A dividing head's spindle carries 1,000 N of work at its nose and passes 60 Nm to a worm wheel or a clamp; it takes Morse 3 tooling at both ends, 18 mm bar right through, and a chuck flange with a short taper of 41.275 mm, 7°7.5′ a side, and three M8 screws on a 56 mm circle. Behind the chuck face lie a 72 mm scale ring from 2 to 17 mm, an M64 × 1.5 thrust ring from 18.5 to 30 mm, a bronze cone bearing from 60 mm bore at 30 mm to 54 mm at 90 mm, a 52 mm clamp collar from 93 to 113 mm, the wheel, 42 mm bore with a 12 mm key, from 114 to 144 mm, a 40 mm bearing from 150 to 184 mm, and M38 × 1.5 nuts to 202 mm. It is pushed in from the front, drawn back up to 1.5 mm as the cone wears, and made 600 times a year.

Everything on this spindle but the scale ring goes on over its tail, so the diameters grow up to the front flange: 38, 40, 42, 52, the cone, 64 and 72 mm. It is turned from C45 bar, induction hardened and ground where it runs; the tail thread stays soft.

The cone is 1.5 mm longer than its bearing and grows to 60.14 mm, so fresh cone enters as the spindle is drawn back. The rear journal has 0.02 mm of play.

The wheel must not follow this draw. Bearing on the 52 mm shoulder itself, it would be pushed up to 1.5 mm off the middle of its worm; at the edge of its hollowed teeth the thread would sit 0.85 mm deeper, against 0.44 mm of tip clearance, and bind. So the shoulder stands 1.5 mm clear of the wheel, 112.5 mm behind the chuck face, and the wheel's designer is asked for a steel ring of 42 mm bore, 50 mm outside and 1.5 mm thick to fill the gap. The ring goes in on the spindle, through the clamp collar, and is ground thinner by as much as the spindle is drawn back; for the last 0.5 mm shim steel takes its place. On a new spindle the clamp collar overhangs the shoulder by 0.5 mm of its 20 mm.

A 20 mm bore passes the bar and runs into a Morse 3 socket at each end, 76 mm long. Under the wheel's key more than 5 mm of steel remains. The key's side carries 60 / 0.021 = 2,900 N on 16 × 4.1 mm, or 44 MPa.

The front flange is 17 mm thick, which holds M8 threads 12 mm deep with room for the drill point. Both outside threads end in reliefs 3 mm wide.

The part in CadQuery (millimetres):

```python
"""Spindle. Its axis is z, with the nose at +z; the chuck face is at z = 122, and places behind it count down from there."""

from math import radians, tan
import cadquery as cq

RUN = 0.04
SLIP = 0.02
CLOSE, SET = 0.02, 0.01  # play of a ground journal, and what is left where a nut sets it
EDGE = 0.5
RECESS_Y = -62
REAR_D = 40
WHEEL_W = 16
WHEEL_BORE = 42
WHEEL_END = -22
WHEEL_KEY_W = 12
WHEEL_KEY_L = 28
WHEEL_KEY_SUNK = 5
WHEEL_KEY_Z = -8
CLAMP_D = 52
MORSE_D, MORSE_RATE, BORE_D, NOSE_D, NOSE_ANGLE, NOSE_L = 23.825, 0.0502, 20, 41.275, 7.125, 11
TAIL_Y = -84
TAIL_M = 38
CONE_D, CONE_RATE, CONE_Y, FACE_Y, FACE_D, FACE_SCREW_R = 60, 0.1, (32, 92), 122, 72, 28
JOURNAL_Y, SHOULDER_Y = RECESS_Y + 4, 105
THRUST_M = 64
DRAW_IN = 1.5  # as the cone wears; a ring, at first this thick, parts the wheel from its shoulder


def steps(start, *lands, edge=EDGE, bore=False):
    """A turned line of (diameter, z). A land is (d, end) or, tapered, (d, d at its end, end); outer corners are chamfered."""
    way, line = (-1 if bore else 1), []
    for k, (*d, end) in enumerate(lands):
        a, b = d[0], d[-1]
        rise = way * (a - lands[k - 1][-2]) if k else 99
        fall = way * (b - lands[k + 1][0]) if k + 1 < len(lands) else 99
        c0, c1, slope = min(edge, rise / 4), min(edge, fall / 4), (b - a) / (end - start)
        line += [(a - 2 * way * c0, start), (a + slope * c0, start + c0)] if c0 > 0.1 else [(a, start)] * (abs(rise) > 1e-6)
        line += [(b - slope * c1, end - c1), (b - 2 * way * c1, end)] if c1 > 0.1 else [(b, end)]
        start = end
    return line


def bore(start, *lands, edge=EDGE):
    return steps(start, *lands, edge=edge, bore=True)


def turned(line):
    """A round body from the half section through points (diameter, z)."""
    return (
        cq.Workplane("XZ")
        .polyline([(d / 2, z) for d, z in line])
        .close()
        .revolve(360, (0, 0, 0), (0, 1, 0))
    )


PITCH = {3: 0.5, 4: 0.7, 5: 0.8, 6: 1, 8: 1.25, 10: 1.5, 12: 1.75, 14: 2, 16: 2}


def tap_drill(m):
    return round(m - PITCH[m] + 0.01, 1)


def tapped(m, depth):
    """A blind hole down from z = 0 with its drill point; it goes on deeper at its core size."""
    core, bottom = tap_drill(m), -depth - 2 * PITCH[m]
    return turned([(0, 0), (m, 0), (m, -depth), (core, -depth), (core, bottom), (0, bottom - 0.3 * core)])


MORSE_L, CONE_SMALL = (MORSE_D - BORE_D) / MORSE_RATE, CONE_D - CONE_RATE * (CONE_Y[1] - CONE_Y[0])
outside = steps(
    TAIL_Y, (TAIL_M, JOURNAL_Y), (REAR_D - CLOSE, WHEEL_END - 2), (WHEEL_BORE - SLIP, WHEEL_W / 2 + DRAW_IN), (CLAMP_D - RUN, CONE_Y[0]),
    (CONE_SMALL - SET, CONE_D + CONE_RATE * DRAW_IN - SET, CONE_Y[1] + DRAW_IN), (THRUST_M, SHOULDER_Y), (FACE_D - SLIP, FACE_Y),
    (NOSE_D, NOSE_D - 2 * NOSE_L * tan(radians(NOSE_ANGLE)), FACE_Y + NOSE_L))
inside = bore(
    TAIL_Y, (MORSE_D, BORE_D, TAIL_Y + MORSE_L), (BORE_D, FACE_Y + NOSE_L - MORSE_L), (BORE_D, MORSE_D, FACE_Y + NOSE_L), edge=1)
spindle = turned(outside + inside[::-1])

# Grooves are (d, from, to)
for d, a, b in [(TAIL_M - 2.3, JOURNAL_Y - 3, JOURNAL_Y), (THRUST_M - 2.3, SHOULDER_Y - 3, SHOULDER_Y)]:
    spindle = spindle.cut(turned([(d, a), (d + 12, a), (d + 12, b), (d, b)]))

keyseat = (
    cq.Workplane("YZ", origin=(WHEEL_BORE / 2 - WHEEL_KEY_SUNK, 0, WHEEL_KEY_Z))
    .slot2D(WHEEL_KEY_L, WHEEL_KEY_W, 90)
    .extrude(WHEEL_KEY_SUNK)
)
spindle = spindle.cut(keyseat)

# for the chuck flange
screw_hole = tapped(8, 12).val()
screw_holes = (
    cq.Workplane("XY", origin=(0, 0, FACE_Y))
    .polarArray(FACE_SCREW_R, 60, 360, 3)
    .eachpoint(lambda loc: screw_hole.moved(loc), True)
)
for hole in screw_holes.vals():
    spindle = spindle.cut(cq.Workplane(obj=hole))

result = spindle
```
